This cover closes the rear half of a robot's body, below its load deck. It carries no load but is in full view. In mm from the floor midway between the wheels, y forward:

- Outside shape: an oval of power 2.7, half width 193 and rear y -213 at z 225; 188 and -199 at z 330.
- It meets the front shell at y 0. The two must stay flush. On each side two fingers of the shell, at z 198 and 296, reach 7 mm past the seam and lie behind this cover.
- The deck's underside is at z 296 at the rear, 305 at y -37 and about 317 at y 0.
- The collar below ends at z 224 at the rear. Ahead of y -38 a scanner looks out between z 157 and 180.
- M4 threaded pillars end at z 260, at (±100, -162) and (±157, -66).
- On each side a hatch, 90.6 × 60.6 in an opening of 92 × 62, is centred on y 0, z 238. Its rear half lies in this cover and needs support from behind.
- Wiped daily. Moulds should do without slides where possible. 3,000 a year.

I mould the band in green ABS, which takes knocks well, with 3 mm walls, and draw it to the rear. The sides lean in by about 0.8 degrees from the seam at y 0, so it leaves the mould without slides. Half of each hatch opening lies at that seam and is open to it, so it needs no slide either.

The lower edge is near z 226 at the rear; toward the front it drops to 184, just above the scanner's view. The upper edge follows the deck with a 0.4 mm gap.

Four shelves, 1 mm thick at the screws, reach in from the walls to the pillars. Their 4.5 mm holes cross the draw, so they are drilled in a jig.

On each side one finger reaches 7 mm past the seam and lies behind the front shell with about 0.3 mm of play. It stops the shell from sinking in, and the shell's two fingers stop this cover, which keeps the seam flush. Two more reach into the hatch opening as rests for the hatch.

For draft, the shelves and the fingers' ribs thicken toward the rear, where they run into the 3 mm wall. From 2.4 mm, with 0.55 degrees a side, they would grow to about 4 mm there and leave sink marks on the visible side. So they are 1 mm thick at the screws and the seam, with polished faces and 0.25 degrees of draft a side, and stay under 1.8 mm, 60% of the wall. That is enough for a cover that weighs under 0.2 kg and carries nothing: a knock on the wall loads shelves and fingers edgewise.

The model, in CadQuery:

```python
"""Band."""

import math
import cadquery as cq

BODY_ROWS = (
    (160, 197, -221, 220, 0, 2.7, 2.7),
    (225, 193, -213, 220, 0, 2.7, 2.7),
    (330, 188, -199, 220, 0, 2.7, 2.7),
    (520, 182, -160, 220, 20, 2.7, 2.9),
    (700, 177, -110, 218, 45, 2.6, 3.1),
    (880, 169, -60, 215, 70, 2.6, 3.4),
    (960, 164, -42, 214, 78, 2.6, 3.6),
    (1015, 153, -32, 205, 80, 2.6, 3.6),
    (1046, 137, -22, 191, 80, 2.6, 3.6),
    (1062, 120, -8, 178, 84, 2.6, 3.6),
    (1076, 92, 30, 159, 93, 2.6, 3.6),
    (1085, 50, 76, 136, 106, 2.6, 3.6),
)
BODY_LEVELS = (*range(160, 1001, 24), 1020, 1036, 1050, 1062, 1071, 1077, 1081, 1085)
WALL = 3
SEAM = 0.4
LEAN = 0.8
PLAY = 0.2
FINGER = (6, 8)
FAR = 300  # beyond every cover
BODY_FOOT = ((-FAR, 227), (-125, 225, 200), (-72, 214, 40), (-28, 184.5, 40), (0, 184), (FAR, 188))
LEDGE_Z = 346
DECK_TOP = ((-FAR, 295), (-6, 310, 70), (24, LEDGE_Z, 6), (FAR, LEDGE_Z))
HATCH = (46, 31, 20)
HATCH_Z = 238
HATCH_REST = (44, 14)
OVAL_ANGLE = 12  # half the angle of an oval's flat arcs
DECK_Z = 250


def both(*spots):
    """Each spot and its mirror image in x."""
    return [(side * x, *rest) for x, *rest in spots for side in (-1, 1)]


BAND_LUGS = ((100, -162), (157, -66))
LUG_Z = DECK_Z + 10
LUG_T = 1  # at the screws and the seam; draft adds to it, up to 60% of the wall


def rounded(corners):
    """An outline seen from the side, through corners (y, z) or (y, z, radius); the first is sharp."""
    spots = [cq.Vector(c[0], c[1]) for c in corners]
    path = cq.Workplane("YZ").moveTo(*corners[0])
    for k in range(1, len(corners)):
        here = spots[k]
        if len(corners[k]) == 2:
            path = path.lineTo(here.x, here.y)
            continue
        back, on = (spots[k - 1] - here).normalized(), (spots[(k + 1) % len(spots)] - here).normalized()
        half, r = math.acos(back.dot(on)) / 2, corners[k][2]
        start = here + back * (r / math.tan(half))
        middle = here + (back + on).normalized() * (r / math.sin(half) - r)
        end = here + on * (r / math.tan(half))
        path = path.lineTo(start.x, start.y).threePointArc((middle.x, middle.y), (end.x, end.y))
    return path.close()


def oval(a, b, r):
    """A rounded square of eight tangent arcs, with half sizes a and b and corners r."""
    angle = math.radians(OVAL_ANGLE)
    t = math.tan(angle / 2)
    u, v = (a - r - t * (b - r)) / (1 - t * t), (b - r - t * (a - r)) / (1 - t * t)  # centre of a corner
    c, s, d = r * math.cos(angle), r * math.sin(angle), r * math.sqrt(0.5)
    return (
        cq.Workplane("YZ", origin=(0, 0, HATCH_Z))
        .moveTo(u + c, -v - s)
        .threePointArc((a, 0), (u + c, v + s))
        .threePointArc((u + d, v + d), (u + s, v + c))
        .threePointArc((0, b), (-u - s, v + c))
        .threePointArc((-u - d, v + d), (-u - c, v + s))
        .threePointArc((-a, 0), (-u - c, -v - s))
        .threePointArc((-u - d, -v - d), (-u - s, -v - c))
        .threePointArc((0, -b), (u + s, -v - c))
        .threePointArc((u + d, -v - d), (u + c, -v - s))
        .close()
    )


def row_at(rows, z):
    """The sizes at height z, on smooth curves through the rows that never overshoot them."""
    rates = [[(v - u) / (b[0] - a[0]) for u, v in zip(a, b)] for a, b in zip(rows, rows[1:])]
    slopes = [rates[0], *([2 * p * q / (p + q) if p * q > 0 else 0 for p, q in zip(a, b)] for a, b in zip(rates, rates[1:])), rates[-1]]
    k = sum(z > row[0] for row in rows[1:-1])
    h = rows[k + 1][0] - rows[k][0]
    t = (z - rows[k][0]) / h
    return [(1 + 2 * t) * (1 - t) ** 2 * a + t * (1 - t) ** 2 * h * p + t * t * (3 - 2 * t) * b + t * t * (t - 1) * h * q for a, b, p, q in zip(rows[k], rows[k + 1], slopes[k], slopes[k + 1])][1:]


def girth(rows, z, inset):
    """The level outline at z, inset square to the skin. Both halves lean in from the widest line, for draft."""
    a, rear, front, mid, *powers = row_at(rows, z)
    da, dr, df = (inset * math.hypot(1, (v - u) / 4) for u, v in zip(row_at(rows, z)[:3], row_at(rows, z + 4)[:3]))
    a, edges, steps = a - da, [], 16
    for deep, n in zip((rear + dr - mid, front - df - mid), powers):
        lean, spots = math.tan(math.radians(LEAN)) * abs(deep), []  # a faint crease at the parting
        for k in range(steps + 1):
            c, s = math.cos(k * math.pi / steps), abs(math.sin(k * math.pi / steps))
            r = (abs(c) ** n + s ** n) ** (-1 / n)
            spots.append(cq.Vector((a - lean * r * s) * r * c, mid + deep * r * s, z))
        tangents = [cq.Vector(-lean, way * deep, 0) * (math.pi / steps) for way in (1, -1)]
        edges.append(cq.Edge.makeSpline(spots, tangents=tangents, parameters=list(range(steps + 1)), scale=False))
    return cq.Wire.assembleEdges(edges)


def body(inset=0):
    return cq.Solid.makeLoft([girth(BODY_ROWS, z, inset) for z in BODY_LEVELS if z <= BODY_LEVELS[-1] - inset])


def shelf(x0, x1, y, z, way, start=-9, t=LUG_T):
    """A flat rib of a cover, from near y along its way to the wall, with draft along y."""
    def section(deep):
        more = deep * math.tan(math.radians(0.25))  # needs polished faces
        corners = ((x0 - more, z - more), (x1 + more, z - more), (x1 + more, z + t + more), (x0 - more, z + t + more))
        return cq.Wire.makePolygon([cq.Vector(u, y + way * deep, w) for u, w in corners], close=True)

    return cq.Solid.makeLoft([section(start), section(120)], True)


def pair(*shapes):
    return [copy for shape in shapes for copy in (shape.mirror("YZ"), shape)]


def lugs(spots, z):
    """Shelves that reach in from a cover's side walls to its screws."""
    return pair(*(shelf(x - 7, FAR, y, z, math.copysign(1, y)) for x, y in spots))


def wall_at(skin, y, z):
    """How far out in x the inside of a cover lies at (y, z)."""
    ray = cq.Edge.makeLine(cq.Vector(0, y, z), cq.Vector(FAR, y, z))
    return max(v.X for v in ray.intersect(skin).Vertices())


def fingers(skin, way, spots):
    """Ribs along a cover's side walls, and their tips, which reach past its edge at (y, z) and lie behind the next cover."""
    ribs, tips = [], []
    for y, z in spots:
        x = wall_at(skin, y, z) - PLAY
        ribs.append(shelf(x - FINGER[0], FAR, y, z - LUG_T / 2, way, -FINGER[1]))
        plan = [(0, -FINGER[1]), (x - 2, -FINGER[1]), (x - 0.15, -4), (x + 0.1, 4), (0, 4)]
        block = cq.Workplane("XY", origin=(0, 0, z - 5)).polyline([(u, y + way * v) for u, v in plan]).close().extrude(10)
        tips.append(ribs[-1].intersect(block.val()))
    return pair(*ribs), pair(*tips)


def hatch_rests(way):
    return [(way * HATCH_REST[0], HATCH_Z + up * HATCH_REST[1]) for up in (-1, 1)]


def band_forms():
    below = rounded([*BODY_FOOT, (FAR, -50), (-FAR, -50)]).extrude(FAR, both=True)
    above = rounded([*DECK_TOP, (FAR, 1200), (-FAR, 1200)]).offset2D(WALL + SEAM).extrude(FAR, both=True)
    outside = cq.Workplane(obj=body()).cut(below).cut(above)

    skin = body(WALL)
    ribs, tips = fingers(skin, -1, [(-1, 280), *hatch_rests(-1)])
    front = cq.Workplane("XY").box(2 * FAR, FAR + SEAM / 2, 300, centered=(True, False, False)).translate((0, -SEAM / 2, 100))
    inside = (
        cq.Workplane(obj=skin.cut(*lugs(BAND_LUGS, LUG_Z), *ribs))
        .union(front)
        .union(oval(*HATCH).extrude(FAR, both=True))
    )
    for tip in tips:
        inside = inside.cut(tip)
    return outside, inside


outside, inside = band_forms()
lug_holes = cq.Workplane("XY", origin=(0, 0, LUG_Z - 1)).pushPoints(both(*BAND_LUGS)).circle(4.5 / 2).extrude(WALL + 2)

result = outside.cut(inside).cut(lug_holes)
```
